Please design the anticlockwise propeller (seen from above) for a toy quadcopter of about 125 g. Two per craft, 400,000 a year.

It must lift 0.31 N at 5,600 rpm in hover and 0.46 N at 6,850 rpm flat out, for no more than 3.3 and 4.9 mN·m. Children will fly it into walls, and replace it with a small screwdriver.

Heights are from the ground at the front rotor, radii from the rotor axis. The other anticlockwise rotor is at the rear, where hub and motor housing sit 3.5 mm higher:
- **Hub below:** flat seat at 40 mm, 5 mm across. On it a spigot 3.8 mm round with two flats 3.0 mm apart, 2.2 mm high, with a hole for a 1.4 x 5 mm pan-head screw; the head is 2.7 mm across.
- **Motor housing:** top at 32.6 mm, between radii 5.5 and 17 mm.
- **Next rotor:** same size, its axis 125 mm away.

Slow and large is the efficient way to lift, and the neighbour allows a radius just under 62.5 mm. I take 57.8, which leaves 9.5 mm between the discs.

Two blades and the boss are one moulding in polypropylene, which bends in a crash where a stiffer plastic would snap. 

The blade is widest at 18 mm radius, about 21 mm along the chord, where it is pitched at 21.5°. Towards the tip it narrows and flattens to about 12°, since the tip moves faster. From its widest place outwards it is 1.0 to 0.8 mm thick at mid-chord, and about 0.5 mm at the edges. The lowest edge is near 36 mm, over 3 mm above the motor housing. The thrust is still to be tested.

The boss is 7.4 mm across and 5 high. Its socket fits the hub's flats with 0.2 mm of play, so they carry the torque and the screw only clamps.

CAD program (FreeCAD, mm):

```python
"""Propeller A. Turns anticlockwise, seen from above."""

import math
import FreeCAD as App
import Part
from FreeCAD import Vector

WALL = 1.0
DRAFT = 0.7
PLAY = 0.2
SPIGOT_D, SPIGOT_FLATS, SPIGOT_H = 3.8, 3, 2.2
BOSS_D = 7.4
BOSS_Z = 40
BOSS_H = 5
BLADE = [(2, 2.4, -2.4, 43.3, 41.7), (6, 3.4, -3.3, 43.5, 41), (10, 5.3, -6.2, 43.8, 39.2), (14, 7.1, -9.8, 44, 37.2), (18, 8.1, -11.7, 44.1, 36.3), (22, 8.2, -11.4, 44.1, 36.6),
         (26, 7.9, -10.6, 44.1, 37.2), (30, 7.5, -9.8, 44, 37.8), (34, 7, -9, 44, 38.4), (38, 6.5, -8.2, 43.9, 39), (42, 6, -7.4, 43.8, 39.6), (46, 5.5, -6.6, 43.7, 40.2),
         (50, 5, -5.8, 43.6, 40.7), (54, 4.5, -5, 43.5, 41.2), (58, 4, -4.2, 43.4, 41.7)]
BLADE_R, TIP_R = 57.6, 4.2
BLADE_EDGE, BLADE_CAMBER = 0.55, 0.05
SMALL_HOLE = 1.6


def lean(height, draft=DRAFT):
    return abs(height) * math.tan(math.radians(draft))


def post(x, y, z0, z1, d, draft=DRAFT):
    """A boss or bore: d across at z0, widening by its draft towards z1."""
    foot, axis = Vector(x, y, z0), Vector(0, 0, z1 - z0)
    if draft:
        return Part.makeCone(d / 2, d / 2 + lean(z1 - z0, draft), abs(z1 - z0), foot, axis)
    return Part.makeCylinder(d / 2, abs(z1 - z0), foot, axis)


def spigot(play=0.0):
    """The two flats by which the hub drives the propeller, so that its screw carries no torque."""
    length, width = SPIGOT_D + 1, SPIGOT_FLATS + play
    rod = Part.makeCylinder((SPIGOT_D + play) / 2, SPIGOT_H, Vector(0, 0, BOSS_Z))
    return rod.common(Part.makeBox(length, width, SPIGOT_H, Vector(-length / 2, -width / 2, BOSS_Z)))


def blade_section(r, lead, trail, z_lead, z_trail):
    """A cambered section at radius r: its two edges, its middle, and its thickness there."""
    chord = math.hypot(lead - trail, z_lead - z_trail)
    middle = Vector(r, (lead + trail) / 2, (z_lead + z_trail) / 2 + BLADE_CAMBER * chord)
    return Vector(r, lead, z_lead), middle, Vector(r, trail, z_trail), 0.8 + 1.2 * math.exp(-r / 12)


def raised(p, up):
    return p + Vector(0, 0, up / 2)


sections = []
for row in BLADE:
    lead, middle, trail, thick = blade_section(*row)
    back = Part.Arc(raised(lead, BLADE_EDGE), raised(middle, thick), raised(trail, BLADE_EDGE))
    face = Part.Arc(raised(trail, -BLADE_EDGE), raised(middle, -thick), raised(lead, -BLADE_EDGE))
    sections.append(Part.Wire([
        back.toShape(),
        Part.LineSegment(raised(trail, BLADE_EDGE), raised(trail, -BLADE_EDGE)).toShape(),
        face.toShape(),
        Part.LineSegment(raised(lead, -BLADE_EDGE), raised(lead, BLADE_EDGE)).toShape(),
    ]))
blade = Part.makeLoft(sections, True, False, False, 8)

# the rounded tip
outline = [(0, 20), (BLADE_R - 12, 20), (BLADE_R - 6, 6), (BLADE_R + 0.4, 3), (BLADE_R - 0.2, -4), (BLADE_R - 7, -6.8), (BLADE_R - 12, -20), (0, -20), (0, 20)]
tip = Part.Face(Part.makePolygon([Vector(x, y, BOSS_Z - 6) for x, y in outline])).extrude(Vector(0, 0, 12))
tip = tip.makeFillet(TIP_R, [e for e in tip.Edges if e.BoundBox.ZLength > 11 and e.CenterOfMass.x > 1])
blade = blade.common(tip)

lower, upper = [post(0, 0, z, BOSS_Z + BOSS_H / 2, BOSS_D - 0.1, 1) for z in (BOSS_Z, BOSS_Z + BOSS_H)]
propeller = lower.fuse(upper).removeSplitter()
propeller = propeller.makeFillet(0.4, [e for e in propeller.Edges if isinstance(e.Curve, Part.Circle) and abs(e.CenterOfMass.z - BOSS_Z - BOSS_H) < 0.01])
propeller = propeller.fuse([blade, blade.rotated(Vector(0, 0, 0), Vector(0, 0, 1), 180)]).removeSplitter()
propeller = propeller.cut([spigot(PLAY), post(0, 0, BOSS_Z, BOSS_Z + BOSS_H, SMALL_HOLE, 0), post(0, 0, BOSS_Z + SPIGOT_H + WALL, BOSS_Z + BOSS_H + 1, 3.5)])

result = propeller.removeSplitter()
Part.show(result)
```
